Design the right half of the deck over a mining loader's tail. Datum is the floor under the steering hinge, x to the rear, y outward from the centreline, z up. In front the deck meets a mudguard at x 3,497. It lies at z 2,400 on a frame plate at y 700 (up to x 4,750), beside another cover that fills the space inside that plate as far as x 4,687, on the tail's side at y 1,800, and on a skin that slants in from x 5,750, y 1,800 to the rear end at x 6,915, y 950. Below it, a cable drum of 1,960 mm diameter and a bridge 420 mm wide, reaching out to y 1,140, must lift out at x 5,770. Two batteries and a fuse box, together from x 3,910 to 4,510 and y 770 to 1,380, need their own opening. Both openings get bolted covers. People walk here and rock falls on it. Ten a year.

The openings shape this plate more than the load does. The drum needs 980 mm to each side of x 5,770, so the large opening runs from x 4,770 to 6,790. It reaches out to y 1,200, which lets the bridge pass with 60 mm to spare. Its outer corners are cut off at a slant, as the round drum doesn't need them, and that leaves a wider walkway. The battery opening is 650 × 645 mm and clears what stands under it by at least 15 mm.

I laser-cut the deck from 20 mm S355 plate. That thickness takes M12 threads directly, so no nuts are needed where nobody can reach: five holes round the drum's opening and four round the batteries'. The strip in front of the drum is still 80 mm wide, enough for a bolt and the cover's edge. Left free at the centreline, 680 mm out from the frame plate, it is too weak for falling rock: a person of 100 kg bends it down by 9 mm there, and 280 kg bend it for good. So I have it butt-welded to the left half's strip, through the full 20 mm, once both halves lie on the frame. As one beam of 1,360 mm between both frame plates, the two carry four times as much, about 1,100 kg in the middle, and give by little more than 1 mm under that person. A big rock can still dent the strip, but held at both ends it doesn't fold down. The weld is ground flush on top, as the drum's covers lie on it, and I ask the left half's designer for the same bevel on that strip's end.

The outer edge overhangs side and skin by 20 mm, as a ledge for the weld. The plate is about 3.4 m long and is cut in one piece.

The model, in build123d:

```python
"""Right top deck; z = 0 is the plate's middle, 2,410 mm above the floor."""

from math import asin, atan2, cos, hypot, radians, sin
from build123d import *

Z = Vector(0, 0, 1)


def tangents(circles, closed):
    """Lines from each circle to the next; one with a positive radius stays on their left."""
    lines = []
    for (a, ra), (b, rb) in zip(circles, circles[1:] + circles[:1] * closed):
        way = atan2((b - a).Y, (b - a).X) - asin((rb - ra) / (b - a).length)
        right = Vector(sin(way), -cos(way))
        lines.append((a + right * ra, b + right * rb))
    return lines


def straights(points, closed=False):
    """The straight stretches of a line through corners (x, y), rounded corners (x, y, radius) and, anticlockwise, eyes."""
    circles = [(Vector(p[0], p[1]), p[2] if len(p) == 4 else 0) for p in points]
    ways = [(b - a).normalized() for a, b in tangents(circles, closed)]
    for k, p in enumerate(points):
        if len(p) == 3:
            back, on = -ways[k - 1], ways[k]
            centre = circles[k][0] + (back + on).normalized() * (p[2] / sin(radians(back.get_angle(on)) / 2))
            circles[k] = centre, p[2] if on.cross(back).Z > 0 else -p[2]
    return tangents(circles, closed)


def joined(lines, shift=0, closed=False):
    """Edges along these stretches, shifted to their left, with tangent arcs between them."""
    lines = [(a + (left := Z.cross(b - a).normalized() * shift), b + left) for a, b in lines]
    edges = []
    for k, (a, b) in enumerate(lines):
        edges.append(Edge.make_line(a, b))
        onward = lines[(k + 1) % len(lines)][0]
        if (closed or k + 1 < len(lines)) and (onward - b).length > 1e-4:
            edges.append(Edge.make_tangent_arc(b, (b - a).normalized(), onward))
    return edges


def outline(points):
    return Face(Wire(joined(straights(points, closed=True), closed=True)))


def toward(a, b, distance):
    f = distance / hypot(b[0] - a[0], b[1] - a[1])
    return a[0] + (b[0] - a[0]) * f, a[1] + (b[1] - a[1]) * f


def cut_holes(diameter, spots):
    with Locations(*spots):
        Circle(diameter / 2, mode=Mode.SUBTRACT)


def cut_window(x0, y0, x1, y1, radius):
    add(outline([(x0, y0, radius), (x1, y0, radius), (x1, y1, radius), (x0, y1, radius)]), mode=Mode.SUBTRACT)


def grid(xs, ys):
    return [(x, y) for x in xs for y in ys]


MAIN_IN = 680
MAIN_T = 40
DECK_T = 20
MAIN_FRONT = 100
MAIN_SEAM = 3840
REAR_GUARD = [(MAIN_SEAM, 680), (MAIN_SEAM, 1850, 300), (3600, 2350, 150), (2900, 2690, 150), (2170, 2690, 150), (1530, 2400)]
TAIL_Y = 1800
SLOT_X = 5400
TAIL_X = 6915
DECK_LIP = 20
TAIL_PLAN = [(TAIL_X + DECK_LIP, 960, 220), (5757, TAIL_Y + DECK_LIP, 220), (SLOT_X, TAIL_Y + DECK_LIP)]
REEL_OPENING = [(4770, 0), (4770, 700, 100), (5270, 1200, 100), (6160, 1200, 100), (6790, 640, 100), (6790, 0)]
COVER_XS = (MAIN_FRONT + 280, 1700, 3200, 4690)  # seams of the centre covers
REEL_COVER_BOLTS = [(4735, 300), (5000, 980), (5715, 1235), (6500, 945), (6825, 300)]
BATTERY_HATCH = (3890, 755, 4540, 1400)  # opening in the top deck
BATTERY_HATCH_BOLTS = grid((BATTERY_HATCH[0] - 30, BATTERY_HATCH[2] + 30), (BATTERY_HATCH[1] + 60, BATTERY_HATCH[3] - 60))
tapped = BATTERY_HATCH_BOLTS
opening = BATTERY_HATCH

front = toward(REAR_GUARD[2], REAR_GUARD[3], 114)[0]
with BuildPart() as deck:
    with BuildSketch():
        add(outline([
            (front, MAIN_IN + MAIN_T / 2), (COVER_XS[-1], MAIN_IN + MAIN_T / 2), (COVER_XS[-1], 0), *REEL_OPENING,  # the strip's end at y = 0 is bevelled, and welded to the left half's
            (TAIL_X + DECK_LIP, 0), *TAIL_PLAN[:-1], (front, TAIL_Y + DECK_LIP),
        ]))
        cut_holes(12, REEL_COVER_BOLTS + tapped)
        if opening:
            cut_window(*opening, 30)
    extrude(amount=DECK_T / 2, both=True)

result = deck.part
```
